The filling cap of a 10 litre spray tank needs a seal, 300 a year. Operators open and close this cap at every refill, with wet gloves, and turn it only hand tight.

All diameters share the neck's axis. The neck's mouth is 82 mm wide, and its flat end face reaches out to 94 mm. Inside, the cap is 96 mm in diameter with a flat floor, and its thread begins 3 mm below that floor. When it is turned down by hand, about 2.1 mm remains between that floor and the neck's end.

The seal must stay in the cap when the cap comes off, or it will be lost in the field. A breather in the cap lets air in, so there is hardly any pressure, but the liquid sloshes against the seal in flight. The tank holds water with crop chemicals.

A hand has to squeeze this seal over a ring of 94 by 82 mm, about 1,660 mm². Solid rubber of that area would need far more force, so I choose foam. It must be closed-cell foam: an open-cell one would soak up the liquid and let it through. With hardly any pressure behind it, light contact is enough.

It is 3 mm thick. Closed to 2.1 mm it is squeezed by 30 %, which also evens out a neck end that is not quite flat.

The outside is 96.5 mm, 0.5 mm more than the cap's inside. In soft foam that is a light grip, and a ring cut half a millimetre small has none. But the cap's thread begins right under the ring and catches it, so it comes off with the cap, without glue. The 82 mm bore matches the neck's mouth, so nothing hangs into the opening and the whole end face is covered.

A flat ring is die cut from sheet in one stroke. How long the foam stands the chemicals has to be tried; it is cheap to replace.

The part in CadQuery (millimetres):

```python
"""Filler gasket."""

import cadquery as cq

FILLER_D = 96
FILLER_MOUTH = 82
GASKET_GRIP = 0.5
FILLER_GASKET_T = 3

bore = FILLER_MOUTH
outside = FILLER_D + GASKET_GRIP
height = FILLER_GASKET_T

result = (
    cq.Workplane("XY")
    .circle(outside / 2)
    .circle(bore / 2)
    .extrude(height)
)
```
